The cover closes the encoder at a servo motor's rear end to IP67 and carries the signal receptacle; 40,000 are made a year. Taking the base's rear face as zero and the motor's axis as centre, it is centred by ribs that reach 74.6 mm across and 2 mm high, seals on an 80 mm O-ring, and is held by four M3 × 20 screws at (41, -23.5) and its quarter turns, of which the base, thread and washer leave 4 mm for this part. Inside are a 66 mm board, a plug up to 12.6 mm high and wires up to 19.5 mm; the receptacle, 23 mm square with M2.5 screws at 18 pitch and cups 8 mm long, sits 41.5 mm above the axis, 16 mm to the -x side and 14 mm back, a shield wire needs an M2.5 screw near (12, 16), and the cover may stand 40 mm high.

I make it as a die-cast cup in A380: it also screens the encoder once the shield wire is screwed to it.

The cup is 26 mm high, which clears the wires with a 2.4 mm end wall. It tapers from 79 to 75.5 mm, so it leaves the die easily. Four lugs, 4 mm thick, suit the screws' length. A 75 mm register, 2.5 deep, is turned to go over the base's ribs, and the joint face is turned flat for the O-ring.

A box on the cup's side gives the receptacle a flat, milled seat, and a slide in the die forms the hole for its cups. Two of the receptacle's screws come close to the inside of the cup. A rib there keeps their holes blind, so they do not open a leak. A boss inside takes the shield wire's screw.

CAD program (FreeCAD, mm):

```python
"""Encoder cover.

z runs rearward from the motor's mounting face, so the base's rear face, the brief's zero, is at z = 127.
"""

import math
import FreeCAD as App
import Part
from FreeCAD import Vector

TAPS = {"signal": (2.5, 0.45, 4.3, 5.3), "shield": (2.5, 0.45, 6, 7)}
STOCK = 0.5
DRAFT = 1.5
CORE_DRAFT = 3
BASE_END, COVER_PARTING, COVER_FLANGE, COVER_END = 127, 129.5, 131, 153
BASE_D, COVER_D, COVER_REAR_D = 85, 79, 75.5
LUG_OUT, LUG_FAR, LUG_NEAR, LUG_SCREW, LUG_HOLE = 44.5, 27, 13, (41, -23.5), 3.4
SIGNAL_AT = 141
SIGNAL_OFF = -16
SIGNAL_FLANGE = 23
SIGNAL_SEAT = 41.5
SIGNAL_SCREWS = 18
COVER_REGISTER = 75
COVER_WALL = 2.4
SIGNAL_BORE = 14
SHIELD_AT, SHIELD_SEAT = (12, 16), 143.5


def polar(radius, angle):
    return radius * math.cos(math.radians(angle)), radius * math.sin(math.radians(angle))


def spun(point, angle):
    return polar(math.hypot(*point), math.degrees(math.atan2(point[1], point[0])) + angle)


def lean(height, angle):
    return height * math.tan(math.radians(angle))


def square(pitch):
    return [(x * pitch / 2, y * pitch / 2) for x, y in ((1, 1), (-1, 1), (-1, -1), (1, -1))]


LUG_SCREWS = [spun(LUG_SCREW, 90 * k) for k in range(4)]


def outline(arcs, z, inset=0):
    """A closed wire at z through arcs (x, y, radius, start angle, end angle), moved inward by inset.

    The arcs run counterclockwise round the outline; those that turn clockwise are hollow.
    """
    curves = []
    for x, y, radius, start, end in arcs:
        r = radius - inset if end > start else radius + inset
        curves.append([Vector(x, y, z) + Vector(*polar(r, angle), 0) for angle in (start, (start + end) / 2, end)])
    edges = []
    for k, points in enumerate(curves):
        before = curves[k - 1][-1]
        if before.distanceToPoint(points[0]) > 1e-6:
            edges.append(Part.makeLine(before, points[0]))
        edges.append(Part.Arc(*points).toShape())
    return Part.Wire(edges)


def rounded_rectangle(x, y, width, depth, radius):
    """The corner arcs of a rectangle centred on (x, y)."""
    dx, dy = width / 2 - radius, depth / 2 - radius
    return [(x + dx, y + dy, radius, 0, 90), (x - dx, y + dy, radius, 90, 180),
            (x - dx, y - dy, radius, 180, 270), (x + dx, y - dy, radius, 270, 360)]


def revolved(corners):
    """A solid from corners (radius, height), revolved about z."""
    points = [Vector(radius, 0, height) for radius, height in corners]
    face = Part.Face(Part.makePolygon(points + points[:1]))
    return face.revolve(Vector(0, 0, 0), Vector(0, 0, 1), 360)


def tapped_hole(diameter, pitch, thread, drilled):
    """The room of a blind tapped hole under z = 0, with the point of its drill."""
    core = (diameter - pitch) / 2
    return revolved([(0, 0), (diameter / 2, 0), (diameter / 2, -thread), (core, -thread), (core, -drilled), (0, -drilled - lean(core, 20))])


def lugged_outline():
    """The ring with four lugs, on the rear bracket, the encoder base and the cover."""
    ring, r = BASE_D / 2, 1.5
    slant = LUG_OUT - LUG_NEAR  # x + y along the lug's slanting side
    # Centres of the fillets at the lug's two roots
    far = (math.sqrt((ring + r) ** 2 - (LUG_FAR + r) ** 2), -LUG_FAR - r)
    total = slant + r * math.sqrt(2)
    near_x = (total + math.sqrt(2 * (ring + r) ** 2 - total ** 2)) / 2
    near = (near_x, total - near_x)
    far_angle = math.degrees(math.atan2(far[1], far[0]))
    near_angle = math.degrees(math.atan2(near[1], near[0]))
    lug = [
        (far[0], far[1], r, far_angle + 180, 90),
        (LUG_OUT - r, -LUG_FAR + r, r, -90, 0),
        (LUG_OUT - r, slant - r * math.sqrt(2) - (LUG_OUT - r), r, 0, 45),
        (near[0], near[1], r, 225, near_angle + 180),
        (0, 0, ring, near_angle, far_angle + 90),
    ]
    arcs = []
    for turn in (0, 90, 180, 270):
        for x, y, radius, start, end in lug:
            arcs.append((*spun((x, y), turn), radius, start + turn, end + turn))
    return arcs


def drafted(section, start, end, angle=DRAFT):
    """The section at z = start, drawn out to z = end with draft."""
    return Part.makeLoft([outline(section, start), outline(section, end, lean(abs(end - start), angle))], True, True)


def cover_room():
    """The inside of the cup"""
    mouth, top = COVER_REGISTER / 2 - STOCK, COVER_END - COVER_WALL
    room = Part.makeCone(mouth, COVER_REAR_D / 2 - COVER_WALL + 0.2, top - COVER_FLANGE, Vector(0, 0, COVER_FLANGE))
    room = room.makeFillet(2, [e for e in room.Edges if e.CenterOfMass.z > top - 0.01])
    start = BASE_END - STOCK
    return room.fuse(Part.makeCone(mouth + 0.2, mouth, COVER_FLANGE - start, Vector(0, 0, start))).removeSplitter()


def signal_well():
    """The hole for the encoder receptacle"""
    return Part.makeCone(SIGNAL_BORE / 2 - 0.4, SIGNAL_BORE / 2 + 0.4, SIGNAL_SEAT + 3 - 26, Vector(SIGNAL_OFF, 26, SIGNAL_AT), Vector(0, 1, 0))


def encoder_cover_casting():
    top = COVER_END - COVER_WALL
    # the receptacle's box
    box = drafted(rounded_rectangle(SIGNAL_OFF, SIGNAL_SEAT + STOCK + 0.4 - 12, SIGNAL_FLANGE + 1.4, 24, 1.2), COVER_PARTING, COVER_END, 1)
    cup = Part.makeCone(COVER_D / 2, COVER_REAR_D / 2, COVER_END - COVER_PARTING, Vector(0, 0, COVER_PARTING))
    casting = cup.fuse(box).removeSplitter()
    # The long edges in which the receptacle's box meets the cone
    roots = [e for e in casting.Edges
             if e.BoundBox.ZLength > 20 and e.CenterOfMass.y > 1 and math.hypot(e.CenterOfMass.x, e.CenterOfMass.y) < COVER_D / 2]
    casting = casting.makeFillet(1.5, roots)
    casting = casting.makeFillet(0.7, [e for e in casting.Edges if e.CenterOfMass.z > COVER_END - 0.01])
    casting = casting.fuse(drafted(lugged_outline(), COVER_PARTING, COVER_FLANGE)).removeSplitter()
    casting = casting.fuse(drafted(lugged_outline(), COVER_PARTING, BASE_END - STOCK)).removeSplitter()
    # Inside: a rib that keeps two of the receptacle's screws blind, and the shield's boss
    rib = drafted(rounded_rectangle(SIGNAL_OFF + SIGNAL_SCREWS / 2, 37, 6.5, 8.4, 1.5), top + 0.5, COVER_PARTING + 0.1, 2)
    casting = casting.cut(cover_room().cut(rib))
    height = top + 0.5 - SHIELD_SEAT
    boss = Part.makeCone(3.5 - lean(height, CORE_DRAFT), 3.5, height, Vector(*SHIELD_AT, SHIELD_SEAT))
    casting = casting.fuse(boss).removeSplitter()
    return casting.cut(signal_well())


def cover_bore_cut():
    """The register that goes over the base's ribs"""
    r = COVER_REGISTER / 2
    return [(r + 0.5, BASE_END), (r, BASE_END + 0.5), (r, COVER_PARTING)]


cover = encoder_cover_casting()
cover = cover.cut(revolved([(60, BASE_END), *cover_bore_cut(), (0, COVER_PARTING), (0, 120), (60, 120)]))

size = SIGNAL_FLANGE + 12
seat = Part.makeBox(size, 3, size, Vector(SIGNAL_OFF + SIGNAL_FLANGE / 2 + 2 - size, SIGNAL_SEAT, SIGNAL_AT - SIGNAL_FLANGE / 2 - 1))
seat = seat.makeFillet(5, [e for e in seat.Edges if e.BoundBox.YLength > 2])
cover = cover.cut(seat)

for x, y in LUG_SCREWS:
    cover = cover.cut(Part.makeCylinder(LUG_HOLE / 2, COVER_FLANGE - BASE_END, Vector(x, y, BASE_END)))

for x, z in square(SIGNAL_SCREWS):
    place = App.Placement(Vector(SIGNAL_OFF + x, SIGNAL_SEAT, SIGNAL_AT + z), App.Rotation(Vector(1, 0, 0), -90))
    cover = cover.cut(tapped_hole(*TAPS["signal"]).transformed(place.toMatrix()))

place = App.Placement(Vector(*SHIELD_AT, SHIELD_SEAT), App.Rotation(Vector(1, 0, 0), 180))
cover = cover.cut(tapped_hole(*TAPS["shield"]).transformed(place.toMatrix()))

result = cover.removeSplitter()
Part.show(result)
```
